An encoder cable, 6.5 mm across, leaves a plastic cap through a window in its flat top. We want one piece that closes the window to IP65 and seals round the cable.

Zero is the cap's foot, on the flat's centre line. The window is 9 mm wide with round ends and runs from 8 to 40 mm. A steel cover plate is screwed down over it, with a channel 1.5 mm high and 15 mm wide underneath and a 10.2 mm hole at 35.5 mm, where the cable comes out upward. A 2.5 mm wide cable tie will be drawn tight round the outlet above the plate. The cable gets bent and handled, and oil mist is likely. 5,000 a year.

Two leaks must be stopped, round the window and along the cable, and one moulding in oil-resistant NBR does both.

A pad 14 mm wide and 1.5 mm thick lies in the plate's channel. Under it a bead 1 mm wide and 0.4 mm high runs round the window, 0.75 mm outside its edge. The plate presses that narrow bead first, so two screws can seal it. A tongue 1 mm deep, 0.2 mm smaller than the window all round, drops in and places the pad.

At 35.5 mm a neck of 10 mm rises 12 mm, through the plate's hole and on to give the tie a seat. Its bore is 6.2 mm, so it grips the 6.5 mm cable even before the tie is drawn. The neck also spreads the cable's bend. The piece is pressed in a shut mould that parts at the pad's edge.

CAD program (CadQuery, mm):

```python
"""Encoder grommet. A pad that seals the cap's window under the plate, in one piece with the cable's neck. x = 0 is the cap's foot, with the window toward -x, and z = 0 is the cap's flat."""

import cadquery as cq

ENCODER_OUTLET_AT, WINDOW_W, WINDOW_FROM = 35.5, 9, 8
PLATE_RISE = 1.5
PAD_W, NECK_D, NECK_H, ENCODER_CABLE_D = 14, 10, 12, 6.5
BEAD_FROM, BEAD_W, BEAD_H, CABLE_GRIP = 0.75, 1, 0.4, 0.3


def cap_window(margin=0.0):
    """The cap's window, made larger all round by a margin"""
    width = WINDOW_W + 2 * margin
    return (
        cq.Workplane("XY")
        .center(-(WINDOW_FROM + WINDOW_W / 2 + ENCODER_OUTLET_AT) / 2, 0)
        .slot2D(ENCODER_OUTLET_AT - WINDOW_FROM - WINDOW_W / 2 + width, width)
    )


outlet = cq.Workplane("XY", origin=(-ENCODER_OUTLET_AT, 0, 0))

pad = outlet.circle(PAD_W / 2 + 0.5).extrude(PLATE_RISE).union(
    outlet.box(ENCODER_OUTLET_AT - 1, PAD_W, PLATE_RISE, centered=(False, True, False))
)

# the bead that seals round the window
bead = cap_window(BEAD_FROM + BEAD_W).extrude(-BEAD_H).cut(cap_window(BEAD_FROM).extrude(-BEAD_H))

# a tongue finds the window
tongue = cap_window(-0.2).extrude(-1)

neck = outlet.circle(NECK_D / 2).extrude(NECK_H)

result = (
    pad.union(bead)
    .union(tongue)
    .union(neck)
    .faces(">Z")
    .workplane(centerOption="CenterOfMass")
    .hole(ENCODER_CABLE_D - CABLE_GRIP)
)
```
